- One sheet of the stator stack, 52.5 mm high, in a servo motor of 15 N m peak.
- Inside it turns a rotor of 66.6 mm diameter with ten magnet poles, at up to 4,500 rpm; expect about 0.85 T in the gap.
- Outside, an aluminium frame with a 120 mm bore is shrunk on at 180 °C and must still grip at 140 °C. Counted from the middle of one tooth, the frame has a groove at 22.5°, 6.4 wide and reaching radius 62.4, to set the stack's angle.
- Twelve coils, one a tooth, each of 86 turns of 0.63 mm wire. Inside the slots, insulation takes 1.55 mm between coil and iron. The winding needle needs a 2 mm lane between neighbours.
- Sheets must hold together before winding.
- 600,000 a year.

Ten poles at 4,500 rpm reverse the field at 375 Hz, so I use thin sheet, 0.35 mm M270-35A. At 600,000 pieces a progressive die is the only sensible tool. The strip carries bonding varnish, and the pile is baked into one block.

A 68 mm bore leaves a gap of 0.7 mm. Each tooth collects the field of 17.8 mm of bore; at 0.85 T and 10.5 mm width it runs at 17.8 × 0.85 / 10.5 = 1.44 T, short of saturation. The yoke is 6.3 mm at its thinnest and carries about half that flux.

The slots have parallel-sided teeth between radius 36 and 52, and a 3 mm mouth that lets the needle in.

The outside is 120.18. At 140 °C the aluminium has outgrown the steel by 0.16, so 0.02 of grip remains. A 6 mm tab to radius 62 runs loosely in the frame's groove: it sets the angle, and the shrink fit takes the torque.

CAD program (build123d, mm):

```python
"""Stator lamination."""

import math
from build123d import *

CORE_DRAFT = 3
STATOR_D = 120
STATOR_SHRINK = 0.18
SHEET = 0.35
SLOTS, STATOR_BORE, TOOTH_W, SLOT_TOP, SLOT_FLOOR, SLOT_MOUTH = 12, 68, 10.5, 36, 52, 3
TOOTH_ANGLES = [k * 360 / SLOTS for k in range(SLOTS)]
HALF_SLOT = 180 / SLOTS
STATOR_TAB_ANGLE = 22.5
STATOR_TAB_W = 6
STATOR_TAB_R = 62


def lean(depth, angle=CORE_DRAFT):
    return depth * math.tan(math.radians(angle))


def slot_side(rho, gap):
    """How far from a tooth's middle a line lies that keeps gap from the slot's middle, at rho along the tooth."""
    return lean(rho, HALF_SLOT) - gap / math.cos(math.radians(HALF_SLOT))


def slot_corners():
    """One slot, about the x axis, from inside the bore round to inside the bore."""
    half = [(STATOR_BORE / 2 - 2, slot_side(STATOR_BORE / 2 - 2, SLOT_MOUTH / 2)), (SLOT_TOP, slot_side(SLOT_TOP, SLOT_MOUTH / 2)), (SLOT_TOP, TOOTH_W / 2), (SLOT_FLOOR, TOOTH_W / 2)]
    half = [Vector(p).rotate(Axis.Z, -HALF_SLOT) for p in half]
    return [(p.X, p.Y) for p in half] + [(SLOT_FLOOR / math.cos(math.radians(HALF_SLOT)), 0)] + [(p.X, -p.Y) for p in half[::-1]]


with BuildPart() as lamination:
    with BuildSketch():
        Circle((STATOR_D + STATOR_SHRINK) / 2)
        Rectangle(STATOR_TAB_R, STATOR_TAB_W, rotation=STATOR_TAB_ANGLE, align=(Align.MIN, Align.CENTER))
        Circle(STATOR_BORE / 2, mode=Mode.SUBTRACT)
        with Locations(*[Rot(Z=a + HALF_SLOT) for a in TOOTH_ANGLES]):
            Polygon(*slot_corners(), align=None, mode=Mode.SUBTRACT)
    extrude(amount=SHEET)

result = lamination.part
```
